Four legs carry a robot arm's base plate above the steel deck of a mobile charger; design the leg. It stands between the deck's top and the plate's underside, which are flat, parallel and 591 mm apart. The legs' axes form a rectangle of 193 mm lengthways by 160 mm across.

When the arm brakes hard, one leg sees about 3 kN along its axis. When the arm twists the plate, each leg's top is pushed by about 0.6 kN lengthways and 0.75 kN across, with both ends held. A controller stands between the legs and leaves 29 mm lengthways from each axis; across there are 50 mm. The place is dry but dusty. We need 200 legs a year.

Side loads decide this leg, since 3 kN along it gives less than 6 MPa. I use hollow section of 60 × 40 × 3 mm in mild steel, sawn square to 591 mm and welded at both ends. It needs no tool and no machining of the ends.

The 40 mm side lies lengthways, which leaves 9 mm to the controller; the 60 mm side lies across, where there is room. With both ends held, the bending moments are 0.6 and 0.75 kN × 0.3 m, or about 180 and 220 N m. Together they give some 50 MPa at a corner of the tube, well under the steel's 235.

The welds close the tube at both ends, so a 5 mm vent at mid-length lets hot gas out while welding. The leg is powder coated with the frame.

CAD program (OpenSCAD, mm):

```openscad
// Tower leg.

$fn = 96;

TUBE_H = 60;
TUBE_W = 40;
TUBE_WALL = 3;
TUBE_R = 6;
FRAME_TOP = 300;
DECK_T = 4;
DECK_TOP = FRAME_TOP + DECK_T;
ARM_PLATE_T = 20;
DRUM_FLOOR = 915;

TOWER_LEG_L = DRUM_FLOOR - ARM_PLATE_T - DECK_TOP;

VENT_D = 5;
eps = 0.01;

module rounded_rectangle(w, h, r) {
    offset(r = r)
        square([w - 2 * r, h - 2 * r], center = true);
}

module tube_vent(length) {
    translate([0, TUBE_W / 2 + eps, length / 2])
        rotate([90, 0, 0])
            cylinder(d = VENT_D, h = TUBE_WALL + 3);
}

module tube(length) {
    difference() {
        linear_extrude(height = length)
            difference() {
                rounded_rectangle(TUBE_H, TUBE_W, TUBE_R);
                rounded_rectangle(TUBE_H - 2 * TUBE_WALL, TUBE_W - 2 * TUBE_WALL, TUBE_R - TUBE_WALL);
            }
        tube_vent(length);
    }
}

tube(TOWER_LEG_L);
```
